- Stops air from passing round the fixed partition of a vane motor, on all four edges and from either side, at up to 8 bar.
- Datum: middle of the chamber. Walls: 62 mm diameter and two end faces 26 mm apart, joined by R3 corners.
- The inner edge meets a turning hub: 27 mm in diameter at mid-length, 26.76 mm near its ends, up to 1,080°/s.
- The rigid core has a bed all round, 1.8 mm wide at mid-length and 2.05 mm at the end faces, its floor 1.5 mm from the walls. The core's own edge is 0.5 mm from them. At mid-length the hub is just as far from both. Toward the ends, the core's draft of 0.6° adds up to 0.13 mm at the outer wall and, with the hub's taper, 0.25 mm at the hub.
- Along the core's outer edge, the bed also runs out to one side of the core; the rubbing edge doesn't reach there.
- Drag takes torque from the motor, so it should be low. Pneumatic grease is allowed.
- The chamber closes over the seal along its axis. 1,500 a year.

Four separate strips would leak at the corners, so the seal is one closed loop. It is TPU of 70 Shore A, injected round the core, which also holds it against pressure from either side.

The loop's base fills the bed to the core's edge, 1 mm thick. A lip rises from it, about 0.8 mm wide at its foot and 0.3 mm at its crest. Only this crest touches walls and hub, squeezed 0.25 mm at the walls; its small width keeps the drag down. The hub is slightly barrelled, so the squeeze there grows to about 0.37 mm at mid-length.

The lip's outline has no draft, which keeps the squeeze even along the outer wall. Its outer corners follow the chamber's radius and lead it in when the housing closes.

The gate is on the land beside the outer edge, so its mark can't open a leak in the crest. Drag and wear are to be tested.

CAD program (CadQuery, mm):

```python
"""Partition seal."""

import math
import cadquery as cq

CHAMBER_D = 62
CHAMBER_W = 26
CHAMBER_CORNER = 3
HUB_D = 27
WEB_T = 4.5
DRAFT = 0.6
VANE_GAP = 0.5  # between the hard core and the chamber's walls
SEAL_BED_W, SEAL_T = 1.8, 1.5  # the seal's bed in the core: its width, and its floor's distance from the walls
LIP_W, LIP_H, LIP_CREST, SQUEEZE = 1, 1.1, 0.3, 0.25  # only the lip's narrow crest rubs; its round corners lead it into the chamber
GATE_LAND_L = 4


def chamber_room(inset, inner_d, draft=DRAFT):
    """The chamber, smaller by inset, with draft from its middle plane."""
    half, angle = CHAMBER_W / 2 - inset, math.radians(draft)
    less = half * math.tan(angle)
    outer_r, inner_r = CHAMBER_D / 2 - inset, inner_d / 2
    end_r, corner = outer_r - less, CHAMBER_CORNER - inset
    setback = corner / math.tan(math.pi / 4 + angle / 2)  # from the sharp corner to the ends of its round
    dx, dz = setback * math.sin(angle), setback * math.cos(angle)
    return (
        cq.Workplane("XZ")
        .moveTo(inner_r + less, -half)
        .lineTo(end_r - setback, -half)
        .tangentArcPoint((setback + dx, dz))
        .lineTo(outer_r, 0)
        .lineTo(end_r + dx, half - dz)
        .tangentArcPoint((-setback - dx, dz))
        .lineTo(inner_r + less, half)
        .lineTo(inner_r, 0)
        .close()
        .revolve(360, (0, 0, 0), (0, 1, 0))
    )


def blade(r0, r1, w0, w1, length, draft=DRAFT):
    """A radial plate along X, w0 to w1 wide, with draft from the middle plane."""
    outlines = []
    for z in (-length / 2, 0, length / 2):
        less = abs(z) * math.tan(math.radians(draft))
        points = [(r0 + less, less - w0 / 2), (r1 - less, less - w1 / 2), (r1 - less, w1 / 2 - less), (r0 + less, w0 / 2 - less)]
        outlines.append(cq.Workplane("XY", origin=(0, 0, z)).polyline(points).close().val())
    return cq.Workplane(obj=cq.Solid.makeLoft(outlines, True))


HUB_L = CHAMBER_W - 2 * SEAL_T
HUB_END_D = HUB_D - HUB_L * math.tan(math.radians(DRAFT))


def seal_slab():
    """The radial plane in which a seal runs round its core."""
    return blade(HUB_D / 2 - 1.5, CHAMBER_D / 2 + 2, SEAL_BED_W, SEAL_BED_W, CHAMBER_W + 2, draft=-DRAFT)


def gate_land():
    """The side of the web's tip that the seal's bed covers."""
    web = blade(HUB_D / 2, CHAMBER_D / 2 + 1, WEB_T, WEB_T, CHAMBER_W)
    side = cq.Workplane("XY").box(2 * GATE_LAND_L, WEB_T, 2 * CHAMBER_W, centered=(False, False, True))
    return web.intersect(side.translate((CHAMBER_D / 2 - GATE_LAND_L, -WEB_T, 0)))


def seal_lip(inner_d):
    """A lip that narrows to its crest. Its outline has no draft, so that the chamber's walls squeeze it evenly."""
    outlines = []
    for y, back in ((-LIP_W / 2, LIP_H), (-LIP_CREST / 2, 0), (LIP_CREST / 2, 0), (LIP_W / 2, LIP_H)):
        out = SQUEEZE - back
        x0, x1 = inner_d / 2 + back, CHAMBER_D / 2 + out
        half, corner = CHAMBER_W / 2 + out, CHAMBER_CORNER + out
        outline = (
            cq.Workplane("XZ", origin=(0, y, 0))
            .moveTo(x0, -half)
            .lineTo(x1 - corner, -half)
            .tangentArcPoint((corner, corner))
            .lineTo(x1, half - corner)
            .tangentArcPoint((-corner, corner))
            .lineTo(x0, half)
            .close()
        )
        outlines.append(outline.val())
    return cq.Workplane(obj=cq.Solid.makeLoft(outlines, True))


result = (
    seal_slab()
    .union(gate_land())
    .intersect(chamber_room(VANE_GAP, HUB_D + 2 * VANE_GAP))
    .union(seal_lip(HUB_END_D - 2 * SQUEEZE))
    .cut(chamber_room(SEAL_T, HUB_D + 2 * SEAL_T))
)
```
